One lever must release a breaker pole's latch, whichever device asks for it. Datum: its 2 mm pivot pin, Z from the pole's middle. Clockwise trips; allow 17°.

- Plane: between a boss at Z -5.4 and a carrier at Z -3.7; case floor at Z -7.6. The carrier's plate reaches up to Z -1.9, its hub and stops higher, to Z 1.5 at most. A notch in it, open outward from 3.45 mm off the pin, lets a 2 mm wide catch through and stops it at 0 and 17°; the inputs lie outside the carrier's edge.
- Latch: 2.4 mm thick about Z 0. Its nose ends at (2.6, 7.0), underside square to the radius, 7.5 mm from the pin. It presses with 3 N; hold it by 0.7 mm.
- Bimetal: pushes +X at (-10, 8.1), Z ±3.
- Striker: 2 mm, pushes -X at (2.9, -8), Z 0.
- Couplers: 2 mm, both at (-8.4, -2.3). Ours is held over 5 mm and leaves towards +Z; the neighbour's arrives from -Z, ends at Z -5.5, and needs 5° of lost motion.
- Return spring: 5.5 mm coil round the pin, leg at Z -7.1, bearing on a peg centred at radius 6, 144°.

Flame-retardant, two million a year.

All the inputs lie round one pin but at different depths, so this is a flat plate with posts, injection moulded in one straight pull. Glass-filled PA6 V0 keeps the thin arms stiff.

The plate is 1.5 mm thick, to run between boss and carrier. Three arms reach the bimetal, the striker and the couplers; posts on them rise to Z 1.2, where the pushes arrive. The catch is 2 mm wide with its top 7.4 mm from the pin, 0.1 mm under the latch. With 0.7 mm of hold, 0.7 / 7.4 rad, or about 5.4°, sets the latch free, well inside 17°.

Our coupler sits in a 2.15 mm hole, 5 mm deep. Behind it a slot 2.4 mm wide takes the neighbour's, lengthened by 8.7 × tan 5° = 0.76 mm for the lost motion.

The couplers push off the plate's plane and would tilt it. Two skids under the outer arms reach Z -7.45 and run on the case floor. A 1.6 mm peg holds the spring leg.

The part in build123d (millimetres):

```python
"""Trip lever. Striker, bimetal or a neighbour's coupler turn its catch from under the latch"""

from math import cos, radians, sin, tan
from build123d import *

DRAFT = 0.6
OFF = 55
PIN_D = 2
FIT = 0.15
LEVER_Z = (-5.3, -3.8)
PEG_Z = -7.3
PEG_D = 1.6
SKID_Z = -7.45
LATCH_TILT = -20
LATCH_T = 2.4
CATCH = (-0.7, 1.3, 3.7, 7.4)
PADDLE, FINGER = (2.9, -8), (-10, 8.1)
COUPLER_R = 8.7
COUPLER_ANGLE = 195
COUPLER_GRIP = 5
LOST = 5
TORSION_SPRINGS = {"handle": (0.4, 2.8, 7, -6.4, (5.5, 290), (4.9, OFF), 120), "trip": (0.3, 2.6, 3, -7.1, (6, 144), (5.6, 20), 80)}
level = Plane.XY.offset


def turn(point, angle, about=(0, 0)):
    """A point given from about, turned round it."""
    c, s = cos(radians(angle)), sin(radians(angle))
    return about[0] + point[0] * c - point[1] * s, about[1] + point[0] * s + point[1] * c


def rect(x0, x1, y0, y1, mode=Mode.ADD):
    Polygon((x0, y0), (x1, y0), (x1, y1), (x0, y1), mode=mode)


def discs(d, *centres, mode=Mode.ADD):
    with Locations(*centres):
        Circle(d / 2, mode=mode)


COUPLER = turn((COUPLER_R, 0), COUPLER_ANGLE)

low, high = LEVER_Z
lost = COUPLER_R * tan(radians(LOST))
fork = Rot(Z=COUPLER_ANGLE) * Pos(COUPLER_R, lost / 2) * Rot(Z=90)
with BuildPart() as lever:
    with BuildSketch(level(low)):
        Circle(3.2)
        for end, width in ((PADDLE, 2.6), (FINGER, 2.6), (COUPLER, 6)):
            SlotCenterPoint((end[0] / 2, end[1] / 2), end, width)
        with Locations(Rot(Z=LATCH_TILT)):
            rect(CATCH[0] - 0.6, CATCH[1], 0, CATCH[3])
        with Locations(fork):
            SlotCenterToCenter(lost, 4.2)
    extrude(amount=high - low)
    with BuildSketch(level(high)):  # catch, paddle for the striker, finger for the bimetal, socket for the coupler
        with Locations(Rot(Z=LATCH_TILT)):
            rect(*CATCH)
        discs(2, PADDLE, FINGER)
        discs(3.8, COUPLER)
    extrude(amount=LATCH_T / 2 - high, taper=DRAFT)
    radius, angle = TORSION_SPRINGS["trip"][4]
    with BuildSketch(level(low)):
        discs(PEG_D, turn((radius, 0), angle))
        with Locations(fork):
            SlotCenterToCenter(lost, 4.2)
    extrude(amount=PEG_Z - low)
    with BuildSketch(level(low)):  # skids run on the base's floor, so that the coupler can't tilt the lever
        discs(PEG_D, PADDLE, FINGER)
    extrude(amount=SKID_Z - low, taper=DRAFT)
    with BuildSketch(level(PEG_Z)):  # the neighbour's coupler has lost motion in this slot one way, and its own play the other
        with Locations(fork):
            SlotCenterToCenter(lost, PIN_D + 0.4)
    extrude(amount=2.4, mode=Mode.SUBTRACT)
    with Locations((*COUPLER, LATCH_T / 2)):
        Hole((PIN_D + FIT) / 2, COUPLER_GRIP)
    with BuildSketch():
        Circle((PIN_D + FIT) / 2)
    extrude(amount=low, mode=Mode.SUBTRACT)

result = lever.part
```
